Two feet carry a transformer's core and coils, about 196 kg, and hold them to the case's floor.

- Datum: the case's middle plane. Each foot lies across it, centred under an outer leg.
- Floor: 2 mm sheet, borne by runners from 113 to 168 mm either side.
- M10 studs stand 152 mm either side, with weld collars 11.5 mm across and 3 high.
- The core rests on the foot through an insulating pad, 132 x 50 x 5 mm.
- The core's clamps sit directly on the foot, and are screwed down through 11 mm holes 92 mm either side. No nut can be reached below.
- The leg's corners, 35 mm from its middle, hang 5 mm below the core and mustn't touch the foot.
- The core is lowered through an opening 350 mm wide.
- Below that opening an earth cleat on the right wall reaches in to 156 mm from the middle plane. Its near edge lies 27.5 mm in front of the rear foot's middle.
- The foot earths the clamps to the studs.
- Resin then buries everything.
- 600 a year.

Each foot bears 196 x 9.81 / 2 = 961 N, and bridges thin floor between the runners. In flat bar 50 x 10 mm the bending stress is 480 x (113 - 33) / (50 x 10² / 6) = 46 MPa, low for S235.

The 10 mm also gives the clamps' M10 screws a thread one diameter deep, so no nut is needed underneath. The holes for the studs are 13.5 mm: they clear the weld collars by 1 mm all round and allow for studs that stand slightly out of place.

The width is limited by the leg's corners, which hang down to the level of the foot's top. A foot 70 mm wide would reach them. At 50 mm it ends 10 mm short. The earth cleat sets a closer limit: on its way down the rear foot passes it by 2.5 mm, and one 55 mm wide would touch it. The length of 332 mm passes the 350 mm opening with 9 mm at each end.

The bar is sawn, then drilled and tapped in a jig. Paint covers it except at the seats, which must conduct.

CAD program (CadQuery, mm):

```python
"""Core foot. Flat bar, tapped M10 under the clamps."""

import cadquery as cq

M5 = 5
M6 = 6
M8 = 8
M10 = 10
M12 = 12
STACK = 132
FOOT_L = 332
FOOT_W = 50
FOOT_T = 10
HOLD_DOWN_X = 152
LINER_T = 1
CLAMP_X = STACK / 2 + LINER_T
FLANGE_GAUGE = 25
CLEAR = {M5: 5.5, M6: 6.6, M8: 9, M10: 11, M12: 13.5}

result = (
    cq.Workplane("XY")
    .box(FOOT_L, FOOT_W, FOOT_T, centered=(True, True, False))
    .faces(">Z")
    .workplane(origin=(0, 0, 0))
    .pushPoints([(-HOLD_DOWN_X, 0), (HOLD_DOWN_X, 0)])
    .hole(CLEAR[M12])
    .faces(">Z")
    .workplane(origin=(0, 0, 0))
    .pushPoints([(side * (CLAMP_X + FLANGE_GAUGE), 0) for side in (-1, 1)])
    .hole(M10)
)
```
